Please design the beam of a car dolly. Two carriages slide along it, each carrying 9.81 kN from a car's sill.

Datum: middle of the underside.
- End plates are welded beneath, centred at ±546 mm and 166 mm long along the beam. Wheel contacts can lie as close in as 496 mm.
- Carriages are inverted channels, 128 mm wide inside, with 8 mm inside corners and skirts 42 mm deep. The skirts must clear the end plates.
- Each is clamped anywhere by a central M12 screw, reaching 42 mm below the carriage's underside, through a plate 120 x 95 x 12 mm inside the beam.
- M10 stop screws stand at ±500 mm.
- Props, 10 mm across the beam and 12 mm along it, are welded inside its end corners. The clamp plate passes between them.

Worst case: the load hangs 755 mm from the middle, with the clamp screw 320 mm further in. Indoors, damp and dusty; 1,000 a year.

The clamp needs something to pull against along the whole length, and the underside must stay free for the end plates. That suggests a channel open at the top. I fold it from one 4 mm S355MC sheet, laser cut, with six bends at 4 mm inside radius, then zinc plate it after welding.

- **Width, 125 mm:** leaves 1.5 mm a side in the carriage. Inside, 97 mm remains between the props for the 95 mm clamp plate.
- **Rails, 27 mm wide:** the carriages slide on them, and there is room for a gooseneck punch.
- **Lips, 22 mm down:** the clamp plate bears under them. The screw still passes right through it.
- **Height, 62 mm:** the skirts clear the end plates by 20 mm. Bending is 9.81 kN x 259 mm on 18.6 cm³, or 137 MPa.
- **Length, 1,250 mm:** each end stops 4 mm short of the end plate's outer face, so the props stand over the end plates.

Two 11 mm holes take the stop screws.

CAD program (OpenSCAD, mm):

```openscad
// Beam.

$fn = 96;

BOLT_HOLE = 11;
BEAM_L = 1250;
BEAM_W = 125;
BEAM_H = 62;
BEAM_T = 4;
BEAM_R = 4;
RAIL_W = 27;  // wide enough for the gooseneck punch
LIP_H = 22;
STOP_X = 500;

eps = 0.01;

rail_y = (BEAM_W - RAIL_W) / 2;

// A rectangle below y = 0 with its two top corners rounded.
module round_top(width, height, r) {
    hull() {
        for (side = [-1, 1])
            translate([side * (width / 2 - r), -r])
                circle(r);
        translate([-width / 2, -height])
            square([width, height - r]);
    }
}

// Section of a folded channel: the back's outside lies on y = 0, the legs hang down.
module channel(width, height, t, r) {
    difference() {
        round_top(width, height, r + t);
        translate([0, -t])
            round_top(width - 2 * t, height - t + eps, r);
    }
}

module profile() {
    mirror([0, 1])
        channel(BEAM_W, BEAM_H - LIP_H, BEAM_T, BEAM_R);
    for (y = [-rail_y, rail_y])
        translate([y, BEAM_H])
            channel(RAIL_W, LIP_H, BEAM_T, BEAM_R);
}

module beam() {
    difference() {
        rotate([90, 0, 90])
            linear_extrude(BEAM_L, center = true, convexity = 6)
                profile();

        // for the stop screws
        for (x = [-STOP_X, STOP_X])
            translate([x, 0, -eps])
                cylinder(d = BOLT_HOLE, h = BEAM_T + 2 * eps);
    }
}

beam();
```
